Our four-spindle rotary table has an inspection window over each worm wheel, and I need something to close it. Take the middle of the four M5 threads as datum. They are 10 deep, at ±35 along the spindle row and ±18 front to back, in a flat milled face. The window is 56 × 30 with corners R8, and its middle lies 5.5 behind the datum. A 0.5 mm rubber gasket, cut to your outline, goes underneath. The face is free for 60 to each side and 40 to front and rear. Inside, oil splashes, and with the table on its back it stands 10 mm over the window's rear edge. Outside there is flood coolant, chips and the odd dropped spanner. A fitter takes it off to inspect the teeth. We use 160 a year.

Hardly any pressure acts on this piece, so a flat plate is enough. I cut it by laser from S235 sheet, 3.04 thick, then deburr and paint it against the coolant. At 160 a year that needs no tooling.

The plate is 84 × 48. Over the window this leaves a sealing land of 14 at each end and 14.5 in front. Behind it is only 3.5, because the window sits off the middle of the threads. That is the place to watch for seeping, and there is room to widen the plate there.

Four holes of 5.5 pass the M5 screws, with at least 3.25 of metal outside them. The corners are rounded to R6, so that they don't catch a hand or a cleaning rag.

The model, in FreeCAD:

```python
"""Top cover."""

import FreeCAD as App
import Part
from FreeCAD import Vector

M4 = (4, 0.7)
M5 = (5, 0.8)
M6 = (6, 1)
M8 = (8, 1.25)
CLEAR = {M4: 4.5, M5: 5.5, M6: 6.6, M8: 9}
COVER_L = 84
COVER_W = 48
COVER_T = 3.04
COVER_R = 6
COVER_SCREWS = (70, 36)
COVER_HOLES = [
    Vector(x * COVER_SCREWS[0] / 2, y * COVER_SCREWS[1] / 2, 0)
    for x in (-1, 1)
    for y in (-1, 1)
]


def drill(shape, places, diameter, depth):
    return shape.cut([Part.makeCylinder(diameter / 2, depth, place) for place in places])


cover = Part.makeBox(COVER_L, COVER_W, COVER_T, Vector(-COVER_L / 2, -COVER_W / 2, 0))
corners = [e for e in cover.Edges if e.BoundBox.ZLength > COVER_T / 2]
cover = cover.makeFillet(COVER_R, corners)
cover = drill(cover, COVER_HOLES, CLEAR[M5], COVER_T)

result = cover
Part.show(result)
```
